- A crane lifts a whole machine, about 1,500 kg with its liquids, by two beams under the roof. This is one of them.
- It spans between two roof rails, 50 mm square tubes whose inner faces are 1,300 mm apart. The rails' top faces are the datum for height; the roof sheet lies on them.
- A 10 mm lifting plate, cut to suit the beam, is welded on at mid-span.
- Load: 7.5 kN straight up at mid-span; the slings hang from a spreader.
- Hoses pass below, so everything must stay within 95 mm under the datum.
- Outdoors. Yearly need: 80.

Taken as simply supported, the beam sees 7.5 kN x 1.3 m / 4 = 2.4 kN·m at mid-span. The frame's 50 mm tube would reach about 310 MPa there, which is no margin for a lift.

An 80 x 50 x 4 mm box section, set with its 80 mm side upright, has a section modulus of about 19.6 cm³. The stress falls to 124 MPa. In S355 that leaves a factor of 2.9; S235 would leave 1.9. The extra depth hangs below the rails, and its underside is still 15 mm inside the hoses' limit.

The beam is sawn square to 1,300 mm and welded between the rails with its top flush, so the roof lies flat. It has no holes: the lifting plate straddles it and is welded to its sides, which leaves the most highly stressed section whole.

The part in FreeCAD (millimetres):

```python
"""Lifting beam.

Its length runs along z from mid-span, and x points up: the top face, flush with the rails' tops, is at x = 40.
"""

import FreeCAD as App
import Part
from FreeCAD import Vector

WIDTH = 1400
TUBE, TUBE_WALL, TUBE_R = 50, 3, 5
LIFTING_BEAM = (80, 50, 4)


def corner_r(wall):
    return TUBE_R - TUBE_WALL + wall


def rounded_bar(w, h, r, length):
    bar = Part.makeBox(w, h, length, Vector(-w / 2, -h / 2, -length / 2))
    long_edges = [e for e in bar.Edges if e.BoundBox.ZLength > length / 2]
    return bar.makeFillet(r, long_edges)


def box_section(w, h, wall, length):
    outer = rounded_bar(w, h, corner_r(wall), length)
    inner = rounded_bar(w - 2 * wall, h - 2 * wall, corner_r(wall) - wall, length)
    return outer.cut(inner)


result = box_section(*LIFTING_BEAM, 2 * (WIDTH / 2 - TUBE))
Part.show(result)
```
